- Keeps gear oil in at the joint between a robot's elbow housing and its gear cover. 2,000 a year.
- Both flanges follow two circles and their tangents: R151 at the origin, R108 at (247.5, 0). The housing's main opening is R128 at the origin; the cover's rim is about 25 mm wide.
- Twelve M8 screws at (340.5, ±33.9), (264.7, ±97.5), (145, ±118), (24.7, ±139.8), (−71, ±123) and (−133.4, ±48.6).
- Two Ø8 dowels at (205, 108) and (85, −129).
- Three Ø9 fixture holes run right through the housing's flange at (343.5, 0) and (174, ±110), with Ø15 counterbores in the joint face. They stay open behind, so the gasket must keep oil from them too.
- The cover also seats a preloaded taper bearing, so the closed joint must be no more than 0.5 mm thick and must not creep.
- Mineral gear oil, warm in use.

A soft, thick seal would let the cover move and upset the bearing's preload. So this is a thin sheet of aramid fibre bound with NBR, which resists the oil: 0.5 mm thick when free and about 0.4 when clamped. The bearing's shim is picked with that thickness allowed for.

The outline is die-cut, since one simple steel-rule tool serves every piece. The outer edge lies 1 mm inside the flange, so that nothing sticks out if the sheet shifts. The ring is 23 mm wide and reaches 1 mm past the edge of the housing's opening, so the whole face there is sealed. It has no holes over the housing's three fixture holes, and leaves at least 4 mm of sheet between their counterbores and its inner edge.

All fourteen holes are 9 mm. That clears the screws and also the dowels, which locate the cover and mustn't be hindered by the sheet.

The model, in CadQuery:

```python
"""Gear cover gasket."""

from math import acos, cos, degrees, radians, sin
import cadquery as cq


def polar(radius, angle, centre=(0, 0)):
    return centre[0] + radius * cos(radians(angle)), centre[1] + radius * sin(radians(angle))


def flipped(points):
    """The same points, seen from the opposite face."""
    return [(u, -v, *rest) for u, v, *rest in points]


def both_sides(points):
    return [*points, *flipped([p for p in points if p[1]])[::-1]]


M8_CLEAR = 9  # ISO 273 holes
OIL_GASKET = 0.5  # free thickness
LAY_Y = 3 * (81 + 12) / 2  # module and teeth of the roll wheel and lay pinion
MOTOR_4_Y = LAY_Y + 2 * (96 + 12) / 2  # module and teeth of the lay wheel and roll pinion
CASE_R = (151, 108)  # round the forearm and round motor 4
CASE_BOLTS = both_sides([polar(99, 20, (MOTOR_4_Y, 0)), polar(99, 80, (MOTOR_4_Y, 0)), (145, 118), polar(142, 80), polar(142, 120), polar(142, 160)])
CASE_DOWELS = [(205, 108), (85, -129)]
COVER_RIM = 25


def oval(u0, r0, u1, r1):
    """Two circles on the u axis and their tangents."""
    angle = degrees(acos((r0 - r1) / (u1 - u0)))
    a, b, c, d = polar(r0, angle, (u0, 0)), polar(r0, -angle, (u0, 0)), polar(r1, -angle, (u1, 0)), polar(r1, angle, (u1, 0))
    return (
        cq.Workplane("XY")
        .moveTo(*a)
        .threePointArc((u0 - r0, 0), b)
        .lineTo(*c)
        .threePointArc((u1 + r1, 0), d)
        .close()
    )


def case_outline(inset=0):
    return oval(0, CASE_R[0] - inset, MOTOR_4_Y, CASE_R[1] - inset)


result = (
    case_outline(1).extrude(OIL_GASKET)
    .cut(case_outline(COVER_RIM - 1).extrude(OIL_GASKET))
    .cut(cq.Workplane("XY").pushPoints(CASE_BOLTS + CASE_DOWELS).circle(M8_CLEAR / 2).extrude(OIL_GASKET))
)
```
